Thirty thousand tape-drive modules a year need a rear plate for the service side. Measured in mm from the outer face's lower left corner, the library leaves 222 × 43, less 8 × 20.3 at lower left and 2.2 of height right of x = 178; its pins need holes of 3.6 at (11.8, 4.3) and 3 at (218.2, 5), and its clinched captive screws 5.6 at (7, 28.8) and (212.5, 9.8). Sled tabs 1 thick enter from behind, 6 high at x = 16.2 and 163.8, z = 19.4, and 7.5 wide at x = 177.6 and 202.6, z = 37.5. The plate carries a handle pulled with 30 N (M3, x = 31 and 61, z = 36), an RJ45 jack 16 × 13.4 at (49.2, 19.4) with screws at x = 36.7 and 61.7, z = 21.2, a port box open over 40 × 31 at (87.5, 24) with M3 at x = 113.6, z = 21.5 and 36.8, a 40 mm fan at (141.5, 21.5), a 2.8 light pipe at (203.3, 25.7) and nine spare clinch threads.

Nearly everything here is a hole at a given place, so the plate stays flat: 1.2 mm galvanised steel, pierced, tapped and blanked in one progressive die.

Screws for fan and port box enter from outside and need threads, but 1.2 mm holds only 2.4 turns of M3. Collars drawn 1.2 mm to the rear double that. The light pipe's hole has a collar too, which keeps the pipe square.

The tab slots are 1.2 mm wide for 1 mm tabs, so that the tabs enter freely and can be staked outside. The fan's opening is 36 mm across and leaves strips of 3.5 mm above and below. A slot 1.4 mm high joins it to a 4.5 mm hole: the fan's plug passes the large opening, and its leads then slide along to the small one.

Seven 5.4 mm and two 4.2 mm holes take the spare clinch parts. With no flange, the plate is limp between its fixings; that is the price of a flat blank.

The part in FreeCAD (millimetres):

```python
"""Rear plate."""

import FreeCAD as App
import Part
from FreeCAD import Vector

PLATE_W, PLATE_H, PLATE_T = 222, 43, 1.2
EAR_W, EAR_Z, STEP_X, STEP_Z = 8, 20.3, 178, 2.2
GUIDE_HOLES = [((11.8, 4.3), 3.6), ((218.2, 5), 3)]
THUMBS = [(7, 28.8), (212.5, 9.8)]
FERRULE_D = 5.6
SPARE_M3, SPARE_M3_D = [(24.8, 27.6), (24.8, 11.5), (37.5, 8.1), (60.5, 6.9), (113.6, 10.5), (174, 9.5), (187.1, 28.5)], 5.4
SPARE_M25, SPARE_M25_D = [(26.4, 5.2), (31.9, 5.2)], 4.2
HANDLE = (46, 36)
HANDLE_SPAN = 30
JACK, JACK_W, JACK_H, JACK_SPAN, JACK_EAR = (49.2, 19.4), 16, 13.4, 25, 1.8
BOX_X = (66, 109)
PORT_Z = (31.8, 12.8)
STATUS_LAMP = (203.3, 25.7)
PIPE_D = 2.8
FOOT_SCREWS = [(113.6, 36.8), (113.6, 21.5)]
FAN = (141.5, 21.5)
FAN_P = 32
FAN_BORE = 37.4
LEAD_HOLE = (120, 30)
LEAD_HOLE_D = 4.5
SLED_T = 1
SHELF_Z = 38
SLED_PLAY = 0.25
WALL_TAB_Z = 19.4
WALL_TAB_W = 6
SHELF_TABS = (177.6, 202.6)
SHELF_TAB_W = 7.5
M3_CLEAR = 3.4
DRIVE = Vector(90, 25, SLED_T)
DRIVE_W = 146.05
WALL_X = [DRIVE.x + s * ((DRIVE_W + SLED_T) / 2 + SLED_PLAY) for s in (-1, 1)]
HANDLE_LEGS = [(HANDLE[0] + s * HANDLE_SPAN / 2, HANDLE[1]) for s in (-1, 1)]
JACK_SCREWS = [(JACK[0] + s * JACK_SPAN / 2, JACK[1] + JACK_EAR) for s in (-1, 1)]
FAN_CORNERS = [(a * FAN_P / 2, b * FAN_P / 2) for a in (-1, 1) for b in (-1, 1)]
FAN_SCREWS = [(FAN[0] + x, FAN[1] + z) for x, z in FAN_CORNERS]


def round_corners(shape, r):
    """Fillet the edges that run along Y."""
    return shape.makeFillet(r, [e for e in shape.Edges if e.BoundBox.YLength > PLATE_T / 2])


def rod(at, d):
    """Cylinder along Y, from the front face to twice the plate's thickness."""
    return Part.makeCylinder(d / 2, 2 * PLATE_T, Vector(at[0], 0, at[1]), Vector(0, 1, 0))


def slot(at, size):
    """Cutter for a window with sharp corners."""
    w, h = size
    return Part.makeBox(w, 2 * PLATE_T, h, Vector(at[0] - w / 2, 0, at[1] - h / 2))


def window(at, size, r):
    """Cutter for a window with rounded corners."""
    return round_corners(slot(at, size), r)


outline = [(0, PLATE_H), (0, EAR_Z), (EAR_W, EAR_Z), (EAR_W, 0), (STEP_X, 0), (STEP_X, STEP_Z), (PLATE_W, STEP_Z), (PLATE_W, PLATE_H)]
wire = Part.makePolygon([Vector(x, 0, z) for x, z in outline + outline[:1]])
plate = round_corners(Part.Face(wire).extrude(Vector(0, PLATE_T, 0)), 0.6)

collars = [rod(at, 3 + PLATE_T) for at in FOOT_SCREWS + FAN_SCREWS]  # tapped collars
collars.append(rod(STATUS_LAMP, PIPE_D + PLATE_T))  # keeps the light pipe square
plate = plate.multiFuse(collars).removeSplitter()

cutters = []
for places, d in ((FOOT_SCREWS + FAN_SCREWS, 3), (HANDLE_LEGS + JACK_SCREWS, M3_CLEAR), (THUMBS, FERRULE_D), (SPARE_M3, SPARE_M3_D),
                  (SPARE_M25, SPARE_M25_D), ([STATUS_LAMP], PIPE_D), ([FAN], FAN_BORE - 1.4), ([LEAD_HOLE], LEAD_HOLE_D),
                  *(([at], d) for at, d in GUIDE_HOLES)):
    cutters += [rod(at, d) for at in places]

# the fan's plug passes the bore, its leads this slot
cutters.append(slot(((LEAD_HOLE[0] + FAN[0]) / 2, LEAD_HOLE[1]), (FAN[0] - LEAD_HOLE[0], 1.4)))
cutters.append(window(JACK, (JACK_W + 1, JACK_H + 0.6), 0.6))
cutters.append(window((sum(BOX_X) / 2, sum(PORT_Z) / 2 + 1.7), (40.2, 31.8), 1))
cutters += [slot((x, WALL_TAB_Z), (PLATE_T, WALL_TAB_W + 0.3)) for x in WALL_X]
cutters += [slot((x, SHELF_Z - SLED_T / 2), (SHELF_TAB_W + 1.7, PLATE_T)) for x in SHELF_TABS]

for cutter in cutters:
    plate = plate.cut(cutter)

result = plate.removeSplitter()
Part.show(result)
```
